- Pellets rushing through a turning aluminium tube charge it with static, and the tube's plastic bearings insulate it. This part leads the charge to the fixed frame.
- Datum: the tube's axis, and the top of the aluminium block below.
- It may touch a bare collar on the tube, 64 mm in diameter, from 3 to 35 mm above the block. The collar turns at 1 rpm.
- Screws in the collar stick out to a radius of 33.4 mm, up to 19 mm above the block.
- An M4 thread in the block is 66 mm from the axis; the block ends at 73 mm.
- Contact must hold while the tube moves sideways by a few tenths of a millimetre.
- Dry, dusty, indoors. 150 a year.

A springy metal strip can be contact and conductor in one. Phosphor bronze conducts, keeps its spring and slides well on a collar at 1 rpm. I cut it 8 mm wide from 0.3 mm sheet and form it over a mandrel.

The foot lies on the block under one M4 screw. From there the strip rises 9 mm, then slants inward to touch the collar 28 mm up. That is above the screws, which would otherwise pluck at it on every turn. The tip bends away again, so no edge scrapes.

The slanting arm is about 34 mm long, and its stiffness 3EI/L³ is roughly 0.15 N/mm. A few tenths of sideways movement therefore hardly change the pressure. A leaf bent only to its fitted shape, though, would touch the collar without pressing on it, and lose contact as soon as the tube moved away. So the arm is bent further in: before fitting, its rounded bend stands 4 mm inside the collar's face and 23 mm up, still above the screws. The collar presses it out, and it swings up to about 28 mm. That loads the contact with 0.6 to 0.8 N. It puts up to 190 MPa on the bend at the foot, so the sheet must be hard-rolled.

The model, in build123d:

```python
"""Earthing leaf. Rubs on the thrust collar, and leads off the charge that the pellets leave on the tube.

Drawn as it is bent, before fitting: the collar then presses the arm outward, and its tip swings up.
"""

from build123d import *

CLEAR = {3: 3.4, 4: 4.5, 5: 5.5, 6: 6.6, 8: 9, 10: 11}  # clearance holes, ISO 273
BLOCK_W = 146
COLLAR_D = 64
LEAF_T = 0.3
LEAF_W = 8
LEAF_SCREW_Y = 66
LEAF_KNEE = (59, 9)
LEAF_TIP_H = 22  # free; fitted, it touches about 28 up
LEAF_FREE = 4  # the free bend stands so far inside the collar's face, and presses on it when fitted
Z = Vector(0, 0, 1)


def outline(*corners):
    """A polygon; a corner (x, y, r) is rounded."""
    turn = sum(a[0] * b[1] - a[1] * b[0] for a, b in zip(corners, corners[1:] + corners[:1]))
    with BuildSketch() as shape:
        Polygon(*[c[:2] for c in (corners if turn > 0 else corners[::-1])], align=None)
        for c in corners:
            if len(c) == 3:
                fillet(shape.vertices().sort_by_distance((c[0], c[1], 0))[0], c[2])
    return shape.sketch


def bent_section(line, t, r):
    """The section of sheet t thick that lies to the left of a line, with bends of inside radius r."""
    points = [Vector(p) for p in line]
    normals = [Z.cross(b - a).normalized() for a, b in zip(points, points[1:])]
    near, far = [], []
    for p, a, b in zip(points, normals[:1] + normals, normals + normals[-1:]):
        q, turn = p + (a + b) * (t / (1 + a.dot(b))), a.cross(b).Z
        radii = [(), ()] if abs(turn) < 1e-9 else [(r + t,), (r,)] if turn > 0 else [(r,), (r + t,)]
        near.append((p.X, p.Y, *radii[0]))
        far.append((q.X, q.Y, *radii[1]))
    return outline(*near, *far[::-1])


(knee_y, knee_z), tip = LEAF_KNEE, COLLAR_D / 2 - LEAF_FREE
with BuildPart() as leaf:
    extrude(Plane.YZ * bent_section([(tip + 1, LEAF_TIP_H + 5), (tip - 0.25, LEAF_TIP_H), (knee_y, knee_z), (knee_y, 0), (BLOCK_W / 2 - 1, 0)], LEAF_T, 1), LEAF_W / 2, both=True)
    with Locations((0, LEAF_SCREW_Y)):
        Hole(CLEAR[4] / 2, 1)

result = leaf.part
```
